A loose pump handle, 25 mm in diameter, plugs into a rocking socket; design the part that receives it. Take the rocker's pivot as datum. The handle's axis runs 29 mm above it, and the plunger's pin lies 25 mm ahead, level with the pivot. The plunger's domed head reaches 12 mm above its pin. Two 3 mm cheeks, centred 10 mm to each side of the middle, are welded on underneath from 26 mm behind the pivot to 45 mm ahead. A 4 mm spring pin, 12 mm behind the pivot, must stop the handle. The hand pushes with 400 N, 500 mm from the pivot. Yearly need: 2,400.

A 32 x 3 mm tube in S355 gives a 26 mm bore, 1 mm over the handle, so it slides in easily even when painted. The outside can't grow much: the tube's underside lies 13 mm above the plunger's pin, just 1 mm over the domed head.

The tube is 82 mm long, from 30 mm behind the pivot to 52 mm ahead, which covers the cheeks' welds at both ends. The handle is held over some 60 mm. At the mouth the hand's force makes 400 N x 0.448 m = 179 Nm, and if the tube took it all it would see about 99 MPa.

A 4 mm hole goes through both walls 18 mm from the rear end, for the spring pin that stops the handle. The tube is sawn square and drilled in a jig.

CAD program (FreeCAD, mm):

```python
"""Socket tube, stood on its rear end: z runs forward along its axis, +x points down, and the rocker's pivot is at (29, 0, 30)."""

import FreeCAD as App
import Part
from FreeCAD import Vector

SOCKET_D = 32
SOCKET_WALL = 3
SOCKET_SPAN = (-30, 52)
SOCKET_STOP = 18
CROSS_PIN = (4, SOCKET_D, 55)

length = SOCKET_SPAN[1] - SOCKET_SPAN[0]
tube = Part.makeCylinder(SOCKET_D / 2, length).cut(
    Part.makeCylinder(SOCKET_D / 2 - SOCKET_WALL, length)
)
pin_hole = Part.makeCylinder(
    CROSS_PIN[0] / 2,
    SOCKET_D + 2,
    Vector(0, -SOCKET_D / 2 - 1, SOCKET_STOP),
    Vector(0, 1, 0),
)

result = tube.cut(pin_hole)
Part.show(result)
```
